- Holds the end roller of a pool robot and sets the robot's curved path.
- Datum: swivel axis, z from the pool floor.
- Turns and slides in a tray bore of Ø7.2 to 7.5, from z = 46 to 60.5. The pocket below is Ø43.
- Must rise 4 mm and drop 2.5 mm, and stay 4° to 8° off straight. For this the tray has a slot 3.5 wide and 4.1 long, at radius 16, from z = 46 up.
- Roller: Ø32, hub 18 long, on a Ø4 pin at z = 16, trailing the axis by 4 mm.
- A spring, Ø11 outside with 0.5 wire, presses it down with 1.1 N from the pocket's roof.
- Robot full of water on land, rocked on to one end: 40 N.
- Water and sand; no lubricant.
- 100,000 a year.

It slides, turns and gets sand in its bearing, so I mould it in acetal, which runs wet without grease.

A 7 mm stem guides it. A 9.4 mm collar below centres the spring and meets the pocket's roof after 4 mm of rise; a clip on the stem's top ends the drop at 2.5 mm. At 40 N the 4 mm trail bends the stem with 160 N mm. With its 4 mm core that is about 5 MPa.

A 3 mm peg at radius 16 runs in the tray's slot and limits the steering. Its tip is at z = 50, so 1 mm of its full width is still engaged at full drop.

The cheeks are a little over 3 mm thick, with 1.6 mm above the roller. The pin hole is 3.96 mm, a press fit. The piece parts on its middle plane, and one slide forms both the roller's slot and the stem's core.

The part in FreeCAD (millimetres):

```python
"""Fork. Carries an end roller. It slides up to its shoulder and down to its clip; the peg keeps it to one side."""

import math
import FreeCAD as App
import Part
from FreeCAD import Vector

DRAFT = 0.7  # degrees, on moulded walls, ribs and bosses
CASTER_ROOF = 46
CASTER_TOP = 60.5
ROLLER_R = 16
ROLLER_HUB = 18
ROLLER_PIN_D = 4
TRAIL = 4
STEM_D, PEG_R, PEG_D, PEG_TOP, FORK_W, FORK_PLATE = 7, 16, 3, CASTER_ROOF + 4, 25, 2 * ROLLER_R + 1.3
FORK_RISE, FORK_DROP, FORK_BACK = 4, 2.5, FORK_PLATE + 3.3
CLIP_Z = CASTER_TOP + FORK_DROP
SPRING_WIRE = 0.5
SPRING_D = 11


def tan(degrees):
    return math.tan(math.radians(degrees))


def turned(*profile):
    """A profile of (radius, z) revolved about Z."""
    points = [Vector(r, 0, z) for r, z in profile]
    return Part.Face(Part.makePolygon(points + points[:1])).revolve(Vector(0, 0, 0), Vector(0, 0, 1), 360)


def fork_side(y):
    """The fork's outline at y, smaller by the draft away from the middle, with its two lowest corners rounded."""
    inset, bottom, radius = abs(y) * tan(DRAFT), ROLLER_R - 5.5, 4.5
    points = [Vector(x, y, z) for x, z in (
        (-PEG_R - 2.2, FORK_BACK), (-PEG_R - 2.2, FORK_PLATE), (-8, FORK_PLATE),
        (TRAIL - 5, bottom), (TRAIL + 6, bottom), (TRAIL + 7, FORK_BACK))]
    corners = []
    for before, at, after in zip(points[-1:] + points[:-1], points, points[1:] + points[:1]):
        # inward normals of the two sides that meet here
        n1 = (at - before).cross(Vector(0, 1, 0)).normalize()
        n2 = (after - at).cross(Vector(0, 1, 0)).normalize()
        inward = (n1 + n2) * (1 / (1 + n1.dot(n2)))
        if at.z == bottom:
            centre, r = at + inward * radius, radius - inset
            corners.append([centre - n1 * r, centre - inward * (r / inward.Length), centre - n2 * r])
        else:
            corners.append([at + inward * inset])
    edges = []
    for corner, following in zip(corners, corners[1:] + corners[:1]):
        if len(corner) == 3:
            edges.append(Part.Arc(*corner).toShape())
        edges.append(Part.LineSegment(corner[-1], following[0]).toShape())
    return Part.Wire(edges)


def fork_room():
    # slot for the roller, and core of the stem
    root, tip = FORK_PLATE + 0.3, -20
    narrow = (ROLLER_HUB + 0.2) / 2
    wide = narrow + (root - tip) * tan(DRAFT)
    slot = Part.Face(Part.makePolygon([
        Vector(-25, -wide, tip), Vector(-25, wide, tip), Vector(-25, narrow, root),
        Vector(-25, -narrow, root), Vector(-25, -wide, tip)])).extrude(Vector(50, 0, 0))
    height = CLIP_Z - 1.5 - FORK_PLATE
    core = Part.makeCone(2, 2 - height * tan(DRAFT), height, Vector(0, 0, FORK_PLATE))
    return slot.fuse(core)


plate, shoulder, collar = FORK_PLATE, CASTER_ROOF - FORK_RISE, SPRING_D / 2 - SPRING_WIRE - 0.3
fork = Part.makeLoft([fork_side(-FORK_W / 2), fork_side(0), fork_side(FORK_W / 2)], True, True)
fork = fork.common(Part.makeCylinder(PEG_R + 2.8, FORK_BACK + 1))
stem = turned((0, plate + 2), (collar, plate + 2), (collar, shoulder), (STEM_D / 2, shoulder), (STEM_D / 2, CLIP_Z), (2, CLIP_Z), (2, CLIP_Z + 0.85), (STEM_D / 2, CLIP_Z + 0.85),
              (STEM_D / 2, CLIP_Z + 2), (STEM_D / 2 - 0.8, CLIP_Z + 2.8), (0, CLIP_Z + 2.8))  # groove for a DIN 6799 clip of 4
fork = fork.fuse(stem).cut(fork_room())
peg = turned((0, plate + 2), (PEG_D / 2, plate + 2), (PEG_D / 2, PEG_TOP - 0.5), (PEG_D / 2 - 0.5, PEG_TOP), (0, PEG_TOP))
fork = fork.fuse(peg.translated(Vector(-PEG_R, 0, 0)))
pin = Part.makeCylinder(ROLLER_PIN_D / 2 - 0.02, FORK_W, Vector(TRAIL, -FORK_W / 2, ROLLER_R), Vector(0, 1, 0))
fork = fork.cut(pin)

result = fork.removeSplitter()
Part.show(result)
```
